This is the sloping front chord of the clamping beam in a folding machine. Heights are taken up the slope from the line of the finger noses, and x from the middle. A rebated tool rail joins the lower edge at 315, arms the ends at x = ±1770 and a cross plate the rear at 630 to 650. Above runs a flat tie whose underside falls in a straight line from 1096 mm at the middle to 716 mm at x = ±1570, and which is to be joined to this part near its ends. Under the tie's middle hangs a 20 mm post with an M20 foot, whose nut pushes down on this part to trim the beam; the post can be cut to length. Clamping pushes the lower edge up the slope with 208 kN, spread over the middle 3200 mm. Sixty a year are required.

The load lies in the plane of the part, so a plate on edge is the right form: S355, 40 mm thick, flame-cut in one piece.

It is deepest where the bending is greatest. The top rises from 668 mm at the arms to 886 mm in the middle. From x = 1200 outward its edge follows the tie's underside, which gives the tie a long seam; further in, it curves away below the tie and leaves room for the post.

The moment in the middle is 104 kN × (1.77 − 0.8) m = 101 kN m. Leaving out the top 30 mm, where the post enters, 541 mm of depth remain and the stress is about 52 MPa.

The crown has a flat 40 mm long for the M20 nut. A 20.5 mm hole, 30 mm deep, guides the post's foot. It is drilled before the tie, with the post under it, is welded on.

The part in CadQuery (millimetres):

```python
"""Beam face."""

import cadquery as cq

INNER = 1770
FACE_T = 40
TOOL_RAIL = (250, 315)
FACE_END, FACE_CROWN, CROWN_HALF = 668, 886, 1200
TRUSS_APEX = 1096
POST_D = 20
TRUSS_FALL = (TRUSS_APEX - FACE_END) / INNER
TRUSS_SOCKET = POST_D + 0.5
TRUSS_SINK = 25


def truss_line(x):
    return TRUSS_APEX - TRUSS_FALL * abs(x)


shoulder = truss_line(CROWN_HALF)
face = (
    cq.Workplane("XY")
    .moveTo(0, FACE_CROWN)
    .lineTo(POST_D, FACE_CROWN)  # a seat for the post's nut
    .tangentArcPoint((CROWN_HALF, shoulder), relative=False)
    .lineTo(INNER, FACE_END)
    .lineTo(INNER, TOOL_RAIL[1])
    .lineTo(0, TOOL_RAIL[1])
    .mirrorY()
    .extrude(-FACE_T)
)
socket = (
    cq.Workplane("XZ", origin=(0, FACE_CROWN, -FACE_T / 2))
    .circle(TRUSS_SOCKET / 2)
    .extrude(TRUSS_SINK + 5)
)

result = face.cut(socket)
```
